Under the forearm of a welding robot hangs a ring that guides the torch hose. It must open so that the hose can be laid in with its plugs on. Two pieces make one ring, and we'd like a single part number; that means 1,200 pieces a year.

Datum is the hose's axis. The hose is 34 mm thick and wears a slit rubber liner, 38.8 mm outside when free and 28 mm long. The ring hangs on an M10 eye bolt square to the hose. The bolt's axis passes 9 mm beside the hose's axis, its end stops 21 mm short of the middle, and a thin lock nut sits on it from 35 mm outwards.

The hose drags with 30 N and can snag with 150 N. Spatter falls on it, and the arm swings it about all day.

Two equal halves, one turned by 180°, give the single part number. Each has a thick boss on one side and a thin ear on the other, so a boss always meets an ear. Two M4 screws pass each ear into threads in the boss.

The halves are milled from 6061-T6 plate, 26 mm wide, tumbled and painted black. The 38 mm bore squeezes the 38.8 mm liner, and 1 mm of gap between the halves lets the screws do so.

The boss is 17.5 mm high, which surrounds the M10 thread 9 mm off the axis. The bolt engages 35 − 21 = 14 mm, and the nut locks against the boss's end. Both halves have this thread, but only one uses it.

A 150 N snag loads each side with 75 N. At the ear's root, 6 mm from its screws, that bends the 5.5 mm thickness with about 3.4 MPa.

The model, in CadQuery:

```python
"""Hose ring half."""

from math import radians, tan
import cadquery as cq

PITCH = {4: 0.7, 10: 1.5}
CLEAR = {4: 4.5}
DRILL_POINT = 140
BAND_GAP = 1
HOSE_RING_D = 49
HOSE_RING_WIDE = 26
HOSE_TAB = 35
HOSE_BORE, HOSE_BOSS, HOSE_EAR, HOSE_SCREWS_Z, STEM_OFF = 38, 18, 6, (-9, 9), 9
STEM_D = 10


def pilot_drill(d, depth):
    """Diameter and depth of the drill that goes before a tap."""
    return d - PITCH[d], depth + 2 * PITCH[d]


def tapped(at, d, depth):
    core, deep = pilot_drill(d, depth)
    tip = deep + core / 2 / tan(radians(DRILL_POINT / 2))
    return (
        cq.Workplane("XY", origin=at)
        .polyline([(0, -1), (d / 2, -1), (d / 2, depth), (core / 2, depth), (core / 2, deep), (0, tip)])
        .close()
        .revolve(360, (0, 0, 0), (0, 1, 0))
    )


boss = cq.Workplane("XY").box(HOSE_TAB, 2 * HOSE_BOSS, HOSE_RING_WIDE).translate((-HOSE_TAB / 2, 0, 0))
ear = cq.Workplane("XY").box(HOSE_TAB, 2 * HOSE_EAR, HOSE_RING_WIDE).translate((HOSE_TAB / 2, 0, 0))
ring = (
    cq.Workplane("XY")
    .circle(HOSE_RING_D / 2)
    .extrude(HOSE_RING_WIDE / 2, both=True)
    .union(boss)
    .union(ear)
    .edges("|Z")
    .filter(lambda e: abs(e.Center().x) < HOSE_RING_D / 2 - 0.01)
    .fillet(3.3)
)
ring = ring.cut(cq.Workplane("XY").circle(HOSE_BORE / 2).extrude(HOSE_RING_WIDE, both=True))

other_half = (
    cq.Workplane("XY")
    .box(3 * HOSE_TAB, HOSE_RING_D, 2 * HOSE_RING_WIDE)
    .translate((0, (BAND_GAP - HOSE_RING_D) / 2, 0))
)
ring = ring.cut(other_half)

stem = (
    cq.Workplane("YZ", origin=(-HOSE_TAB, STEM_OFF, 0))
    .circle(STEM_D / 2)
    .extrude(HOSE_TAB - 12 + 2 * PITCH[STEM_D])  # the tap runs out
)
ring = ring.cut(stem)

x = HOSE_TAB - 4.5
free = (
    cq.Workplane("XZ", origin=(x, HOSE_EAR, 0))
    .pushPoints([(0, z) for z in HOSE_SCREWS_Z])
    .circle(CLEAR[4] / 2)
    .extrude(HOSE_EAR)
)
ring = ring.cut(free)
for z in HOSE_SCREWS_Z:
    ring = ring.cut(tapped((-x, BAND_GAP / 2, z), 4, 7))

result = ring
```
